Loose scale on tank walls gets under the wheels and coils of our weld probe. Please design the soft sweeper that hangs in front of it; it's a wear part, one on each of 100 crawlers a year, plus spares.

Heights are from the steel, and sideways positions from the probe's middle. A clamping bar, 80 mm wide, holds the sweeper between 25 and 38 mm up. Its three screws are at -30, 0 and 30 mm, 33 mm high. Each has a collar, 5.6 mm across, that sets the clamped gap to 1.6 mm. The wheels' treads reach 50.3 mm to each side, and the coils lie between them. Weld caps up to 3 mm high have to pass underneath, and anything taller must bend the sweeper, not stop the crawler. There may be oil on the steel.

Oil rules out natural rubber, so I use nitrile sheet. At 2 mm thick it is squeezed by 20% in the 1.6 mm gap, which grips it along nearly the whole bar, while the collars keep the screws from crushing it.

The lower edge hangs 3 mm above the steel, so a full weld cap just brushes it. From there to the bar are 22 mm of free rubber, enough to fold back over something taller. The same 3 mm gap lets flat flakes through: scale that lies lower than that still gets to the wheels and coils. Only an edge that touches the steel would hold them back, and then every weld cap would bend it, where the brief wants caps up to 3 mm to pass underneath. I can't meet both, so the lead engineer has to choose: either the wall is brushed before each run, or weld caps may bend the rubber too, and I make the flap 3 mm longer. Until that is settled, thin loose scale has to be brushed off the steel before the probe runs over it.

Below the bar the flap is 101 mm wide, which covers both wheel treads. Where it is clamped it narrows to the bar's 80 mm. The three holes are 6.4 mm, so the squeezed rubber has room round the collars.

It is a flat shape with small corner radii, laser-cut from sheet. Spares need no tool, and one fits either way round.

The model, in FreeCAD:

```python
"""Flap, drawn lying flat: X is sideways from the probe's middle, Y the height above the steel, Z the thickness."""

import math
import FreeCAD as App
import Part
from FreeCAD import Vector

SPACER_HOLE = 6.4
FLAP_W, FLAP_Z, FLAP_T = 101, (3, 24), 2
FLAP_BAR_W = 80
FLAP_BAR_Z = (25, 38)
FLAP_SCREWS = [(x, 33) for x in (-30, 0, 30)]


def outline(corners):
    """A flat face through corners (x, y, radius)."""
    points, edges, arcs = [Vector(c[0], c[1], 0) for c in corners], [], []
    for k, (p, c) in enumerate(zip(points, corners)):
        radius = c[2]
        back = (points[k - 1] - p).normalize()
        on = (points[(k + 1) % len(points)] - p).normalize()
        half = back.getAngle(on) / 2
        start = p + back * (radius / math.tan(half))
        middle = p + (back + on).normalize() * (radius / math.sin(half) - radius)
        end = p + on * (radius / math.tan(half))
        arcs.append((start, middle, end))
    for k, (start, middle, end) in enumerate(arcs):
        edges.append(Part.LineSegment(arcs[k - 1][2], start).toShape())
        edges.append(Part.Arc(start, middle, end).toShape())
    return Part.Face(Part.Wire(edges))


def both_halves(half):
    return half + [(-c[0], *c[1:]) for c in reversed(half)]


flap = outline(both_halves([
    (FLAP_W / 2, FLAP_Z[0], 0.5),
    (FLAP_W / 2, FLAP_Z[1], 1),
    (FLAP_BAR_W / 2, FLAP_Z[1], 1),
    (FLAP_BAR_W / 2, FLAP_BAR_Z[1], 1),
])).extrude(Vector(0, 0, FLAP_T))
for x, y in FLAP_SCREWS:
    flap = flap.cut(Part.makeCylinder(SPACER_HOLE / 2, FLAP_T + 2, Vector(x, y, -1)))

result = flap
Part.show(result)
```
